A bright badge-like trim is wanted for the outer face of a launcher's arm, purely for looks, on 2,000 machines a year. Coordinates are forward from the pan axis and up from the platform. The arm's face lies 45 mm to the right of the pan axis, seen looking forward. It is flat, 3 mm thick, and leans forward: its rear edge runs from (-28, 6) to (63, 115), its front edge from (33, 6) to (62, 66). Two 3.3 mm holes go through it at (6, 24) and (35, 52), and nothing may stand out behind them. A cover on the tilting head passes 1 mm off the face and, toward the lower rear, sweeps to about 54 mm from the tilt axis at (92, 99). Hands touch the trim whenever the height is changed.

With no load to carry, the trim only has to look bright, stay on and keep clear of the head. It is moulded in ABS, which takes chrome plating well.

The outline is a triangle that follows the arm's lean. Its upper corner is so sharp that a 6 mm radius brings the tip back to about (48, 66). That is 55 mm from the tilt axis and outside the cover's sweep, which matters because the trim is 2.6 mm thick and the cover passes only 1 mm off the face.

The sides slope at 25°. Hands slide over them, and the front edge, at 115°, plates more evenly than a square one would. Left sharp, it would still gather chrome, so it is rounded by 0.5 mm. A slope right down to the arm would end in an edge of only 65°, where chrome builds up too. The slope therefore starts from an upright land 0.5 mm high, which makes that edge square.

Two pegs of 3 mm place the trim in the arm's holes and keep it from turning. They are 2.8 mm long, so they end 0.2 mm inside the 3 mm wall. Solid pegs would be thicker than the 2.6 mm plate they stand on, so the face would sink in front of them, and chrome shows every dip. Each peg is therefore a cross of two 1 mm ribs, 3 mm across. Even where the ribs meet, the cross is only 1.4 mm thick, about half the plate. Glue holds the piece, and no screw shows.

The part in CadQuery (millimetres):

```python
"""Front trim."""

import cadquery as cq

THICK = 3
DRAFT = 1
CHEEK_Y1 = 45
TRIM, TRIM_PEGS = [(-26, 8, 2.5), (26, 8, 3.5), (62, 84, 6)], [(6, 24), (35, 52)]
LAND, PEG, RIB = 0.5, 3, 1  # upright start of the slope; a peg's width and its ribs' thickness


def side(y):
    """Sketches in x and z; heights run toward -y, out of the arm's face."""
    return cq.Workplane("XZ", origin=(0, y, 0))


def outline(corners):
    """A sketch through corners (x, y, radius), counter-clockwise."""
    points = [(x, y) for x, y, _ in corners]
    sketch = cq.Sketch().polygon([*points, points[0]])
    for x, y, r in corners:
        sketch = sketch.reset().vertices(cq.selectors.NearestToPointSelector((x, y, 0))).fillet(r)
    return sketch.reset()


trim = side(-CHEEK_Y1).placeSketch(outline(TRIM)).extrude(LAND)
slope = (
    side(-CHEEK_Y1 - LAND)
    .placeSketch(outline(TRIM))
    .extrude(2.6 - LAND, taper=25)
    .faces("<Y")
    .edges()
    .fillet(0.5)
)
trim = trim.union(slope)

# crosses, so that the face doesn't sink in front of them
for length, width in ((PEG, RIB), (RIB, PEG)):
    rib = cq.Sketch().rect(length, width).vertices().fillet(0.4).reset()
    trim = trim.union(
        side(-CHEEK_Y1).pushPoints(TRIM_PEGS).placeSketch(rib).extrude(-THICK + 0.2, taper=DRAFT)
    )

result = trim
```
